A wheel that returns the track of a driven bulldozer model at each end of the track frame.

- Track: pins 2.4 mm across, 12 mm apart. They must wrap round the wheel on a circle of 26.96 mm radius.
- Between the links' inner cheeks each pin lies bare over 4.8 mm, centred on the track. The cheeks are 14 mm wide overall and reach 2.7 mm inside the pin line.
- Axle: a cross axle, 4.7 mm over arms 1.85 mm thick, which turns in the frame. The wheel must stay centred between frame faces 24.2 mm apart.
- Speed about 80 rpm; radial load up to 13 N from both runs of the track.
- The wheel should also guide the track sideways.
- Dry floors, some dust.
- Yearly need: 80,000.

The track offers one good running surface: the bare middle of its pins. A ring 4 mm wide runs there, with 0.4 mm on each side to the cheeks, so it carries the track and guides it too. Its edges are chamfered 0.6 mm to lead in between the cheeks. The ring's radius is 25.71 mm, just inside the pins' 25.76 mm.

A 45 mm rim, 20 mm wide, lies under the cheeks. Halfway between two pins a cheek comes in to 23.6 mm radius, so about 1 mm stays free.

The hub is 23.6 mm long, which leaves 0.3 mm to each frame face. Its cross hole grips the axle only over the middle 5.6 mm; beyond that a round, opening bore lets the core pins draw and the axle slide in.

The load is light, so it is moulded in ABS, parted at the middle of the ring. A 2 mm web joins hub and rim. Six 4.9 mm holes pierce it on a 14 mm radius.

CAD program (FreeCAD, mm):

```python
"""Idler with a plain ring."""

import math

import FreeCAD as App
import Part
from FreeCAD import Vector

HOLE = 4.9
TIGHT = 0.05
AXLE, AXLE_ARM = 4.7, 1.85  # 0.1 under the standard 4.8 for a moulded running fit
WEB = 2
DRAFT = 0.6
LAND = 2.8
PITCH = 12
TEETH = 14
LINK_PIN = 2.4
WHEEL_R = PITCH / 2 / math.sin(math.pi / TEETH)
WHEEL_HUB = 23.6


def drafted(d, h, z=0, grows=False, draft=DRAFT):
    """A drafted round, d across at its foot."""
    change = h * math.tan(math.radians(draft))
    top = d / 2 + change if grows else d / 2 - change
    return Part.makeCone(d / 2, top, h, Vector(0, 0, z))


def cross(length, less=0):
    """The standard cross section, along z about the origin."""
    long, arm = AXLE + 1, AXLE_ARM - less
    along_x = Part.makeBox(long, arm, length, Vector(-long / 2, -arm / 2, -length / 2))
    along_y = Part.makeBox(arm, long, length, Vector(-arm / 2, -long / 2, -length / 2))
    bound = Part.makeCylinder((AXLE - less) / 2, length, Vector(0, 0, -length / 2))
    return along_x.fuse(along_y).common(bound)


disc = Part.makeCylinder(WHEEL_R - LINK_PIN / 2 - 0.05, 2)
top_edges = [e for e in disc.Edges if e.BoundBox.ZMin > 1]
disc = disc.makeChamfer(0.6, top_edges)  # leads in between the cheeks

half = disc.fuse(drafted(45, 10))
half = half.cut(drafted(41.4, 10, WEB / 2, grows=True))
half = half.fuse(drafted(9, WHEEL_HUB / 2))
half = half.cut(drafted(HOLE, WHEEL_HUB / 2, LAND, grows=True, draft=1.5))
wheel = half.fuse(half.mirror(Vector(0, 0, 0), Vector(0, 0, 1)))

for angle in range(0, 360, 60):
    a = math.radians(angle)
    foot = Vector(14 * math.cos(a), 14 * math.sin(a), -WHEEL_HUB)
    wheel = wheel.cut(Part.makeCylinder(HOLE / 2, 2 * WHEEL_HUB, foot))

result = wheel.cut(cross(60, TIGHT)).removeSplitter()
Part.show(result)
```
